Where a packaging cell's wide belt leaves its guard, a clear pane closes the gap beside the belt. This part carries the pane from the guard's end post, at two heights on each side.

- The post is stainless box section with a 3.2 mm wall. From its inner face to the belt's side frame is 287 mm.
- The pane lies flat on the post's outer face and reaches to 277 mm from the post's inner face. One M6 screw at each height holds it, 177 mm from that face.
- The belt table is slid in past this part; at these heights its legs stand 6 mm proud of its frame.
- A person may lean on the pane with 300 N.
- Wet hall, wiped down daily.
- 240 a year.

The part is a short cantilever that needs one thread, so a length of solid 304 bar does it. It is 31.75 mm square, sawn to 227 mm, welded to the post by one end and passivated with the guard frame.

The length leaves 60 mm to the side frame, so the table and its legs slide past with more than 50 mm to spare. If one bar takes the whole 300 N from the pane's loose edge, the root sees 300 × 277 = 83 N m. Over a section modulus of 5,330 mm³ that is 16 MPa.

Solid bar also takes the M6 thread directly, 14 mm deep, where a thin tube would need an insert. The hole sits 50 mm from the free end, 100 mm short of the pane's loose edge. The bar's front face is set flush with the post's, so the pane lies flat on both.

CAD program (build123d, mm):

```python
"""Outfeed barrier, drawn with its front face up: x runs from the post's inner face toward the belt, and z points out of the guard, with the pane on z = 0."""

import math
from build123d import *

FRAME_T = 3.42
PITCH = {3: 0.5, 4: 0.7, 5: 0.8, 6: 1, 8: 1.25, 10: 1.5, 12: 1.75, 16: 2, 24: 3}
GUARD_Y = 1050
GUARD_POST = (88.9, 50.8, 3.175)
GUARD_IN = GUARD_Y - GUARD_POST[1]
BARRIER_W = 31.75
BARRIER_GAP = 60
BARRIER_HOLES = (70, 50)
TABLE_W = 1400
BELT_SIDE = 9
TABLE_IN = TABLE_W / 2 + BELT_SIDE
TABLE_OUT = TABLE_IN + FRAME_T
Z = Vector(0, 0, 1)
CUT = Mode.SUBTRACT


def on(point, way=Z, x_dir=None):
    """A place whose z points the given way."""
    return Plane(origin=point, x_dir=x_dir, z_dir=way).location


def spots(points, way=Z):
    return [on(point, way) for point in points]


def block(x0, x1, y0, y1, z0, z1, mode=Mode.ADD):
    with Locations(((x0 + x1) / 2, (y0 + y1) / 2, (z0 + z1) / 2)):
        Box(abs(x1 - x0), abs(y1 - y0), abs(z1 - z0), mode=mode)


def drill(where, d, depth):
    with Locations(*where):
        Cylinder(d / 2, depth, align=(Align.CENTER, Align.CENTER, Align.MAX), mode=CUT)


def point_depth(d):
    return d / 2 / math.tan(math.radians(59))


def blind(where, d, depth):
    """Holes that end in the drill's point."""
    drill(where, d, depth)
    with Locations(*[spot * Pos(0, 0, -depth) * Rot(180, 0, 0) for spot in where]):
        Cone(d / 2, 0, point_depth(d), align=(Align.CENTER, Align.CENTER, Align.MIN), mode=CUT)


def tap(where, m, depth):
    """Blind threads, drilled three pitches deeper."""
    blind(where, m - PITCH[m], depth + 3 * PITCH[m])
    drill(where, m, depth)


OUTFEED_MOUTH = GUARD_IN - TABLE_OUT


def barrier_holes(free):
    """Two screws in a long bar, one in a short one."""
    return (BARRIER_HOLES[0], round(free - BARRIER_GAP) - BARRIER_HOLES[1])[free == OUTFEED_MOUTH:]


free = OUTFEED_MOUTH

with BuildPart() as bar:
    block(0, round(free - BARRIER_GAP), -BARRIER_W / 2, BARRIER_W / 2, -BARRIER_W, 0)
    tap(spots([(x, 0) for x in barrier_holes(free)]), 6, 14)

result = bar.part
```
